- Purpose: a hand-set throttle for the air trapped at the end of a cylinder's stroke.
- All depths run from the cap's side. An 8 mm bore ends at 9 mm; an M6 x 0.5 thread runs from 9 to 16.8; a 5.5 mm chamber runs to 20.8, where a 3.5 mm hole begins with a sharp edge.
- Air enters the chamber at about 18 mm and leaves through the 3.5 mm hole.
- A retaining ring at 2.2 mm depth has a 5.4 mm opening and must stop the part when fully open.
- Seal in the 8 mm bore: O-ring 5.5 x 1.5.
- Three turns from shut to open, with a 2.5 mm hexagon key. It may never stand above the cap's side.
- 1.0 MPa, proof 1.5 MPa; -20 to 70 °C. The setting must hold by itself.
- Yearly need: 40,000.

Everything here is round about one axis, so the needle is turned from brass C360 in one chucking, and only the key socket is broached. Brass cuts cleanly and runs well in an aluminium thread.

The cone leans 15 degrees to the axis and meets the edge of the 3.5 mm hole. Three turns lift it 1.5 mm and open about 3.8 mm², which makes the setting fine.

The 7.9 mm head carries the O-ring on a 5.6 mm groove. The ring's 1.5 mm cord fits a 1.2 mm gap, so it is squeezed by about a fifth. It seals, and its friction holds the setting.

A 5 mm neck passes through the retaining ring. The shoulder below meets that ring after the third turn, with the top still 0.5 mm inside the cap. At least 5 mm of full thread stays engaged, against an air push of 50 N.

The model, in CadQuery:

```python
"""Cushion needle. z = 0 is the cap's side with the needle shut; the tip points to -z."""

import math
import cadquery as cq

LEAD_IN = 0.5
MOUTH_DEPTH = 2.2
NEEDLE_THREAD_D = 6
NEEDLE_PITCH = 0.5
SEAT_D = 3.5
SEAT_DEPTH = 20.8
NEEDLE_TURNS = 3
NEEDLE_LIFT = NEEDLE_TURNS * NEEDLE_PITCH
NEEDLE_TOP, NEEDLE_NECK_D, NEEDLE_KEY, NEEDLE_KEY_L, NEEDLE_PILOT_L = 2, 5, 2.5, 3.5, 4
NEEDLE_HEAD_D, NEEDLE_LAND, NEEDLE_GROOVE_D, NEEDLE_GROOVE_W = 7.9, 1.2, 5.6, 2
NEEDLE_RELIEF_D, NEEDLE_RELIEF_W, NEEDLE_THREAD_L = 5.2, 1.5, 6.4
NEEDLE_STEM_D, NEEDLE_TIP_D, NEEDLE_CONE, NEEDLE_BREAK = 4.2, 2.7, 15, 0.2


def tan(degrees):
    return math.tan(math.radians(degrees))


NEEDLE_SHOULDER = MOUTH_DEPTH + NEEDLE_LIFT
NEEDLE_GROOVE = NEEDLE_SHOULDER + NEEDLE_LAND
NEEDLE_RELIEF = NEEDLE_GROOVE + NEEDLE_GROOVE_W + NEEDLE_LAND
NEEDLE_THREAD = NEEDLE_RELIEF + NEEDLE_RELIEF_W
NEEDLE_STEM = NEEDLE_THREAD + NEEDLE_THREAD_L
NEEDLE_CONE_START = SEAT_DEPTH - (NEEDLE_STEM_D - SEAT_D) / 2 / tan(NEEDLE_CONE)
NEEDLE_TIP = SEAT_DEPTH + (SEAT_D - NEEDLE_TIP_D) / 2 / tan(NEEDLE_CONE)
NEEDLE_SOCKET = NEEDLE_KEY + 0.04


def drill_point(d, angle=140):
    return d / 2 / tan(angle / 2)


head, thread, b = NEEDLE_HEAD_D / 2, NEEDLE_THREAD_D / 2, NEEDLE_BREAK
pilot_end, groove_end = NEEDLE_TOP + NEEDLE_PILOT_L, NEEDLE_GROOVE + NEEDLE_GROOVE_W
half = [(r, -depth) for r, depth in [
    (0, pilot_end + drill_point(NEEDLE_KEY)), (NEEDLE_KEY / 2, pilot_end), (NEEDLE_KEY / 2, NEEDLE_TOP), (NEEDLE_NECK_D / 2 - b, NEEDLE_TOP), (NEEDLE_NECK_D / 2, NEEDLE_TOP + b),
    (NEEDLE_NECK_D / 2, NEEDLE_SHOULDER), (head - b, NEEDLE_SHOULDER), (head, NEEDLE_SHOULDER + b),
    (head, NEEDLE_GROOVE), (NEEDLE_GROOVE_D / 2, NEEDLE_GROOVE), (NEEDLE_GROOVE_D / 2, groove_end), (head, groove_end),
    (head, NEEDLE_RELIEF - b), (head - b, NEEDLE_RELIEF), (NEEDLE_RELIEF_D / 2, NEEDLE_RELIEF), (NEEDLE_RELIEF_D / 2, NEEDLE_THREAD), (thread, NEEDLE_THREAD),
    (thread, NEEDLE_STEM - LEAD_IN), (thread - LEAD_IN, NEEDLE_STEM), (NEEDLE_STEM_D / 2, NEEDLE_STEM), (NEEDLE_STEM_D / 2, NEEDLE_CONE_START),
    (NEEDLE_TIP_D / 2, NEEDLE_TIP), (0, NEEDLE_TIP),
]]
needle = cq.Workplane("XZ").polyline(half).close().revolve(360, (0, 0, 0), (0, 1, 0))
socket = (
    cq.Workplane("XY", origin=(0, 0, -NEEDLE_TOP))
    .polygon(6, NEEDLE_SOCKET / math.cos(math.radians(30)))
    .extrude(-NEEDLE_KEY_L)
)

result = needle.cut(socket)
```
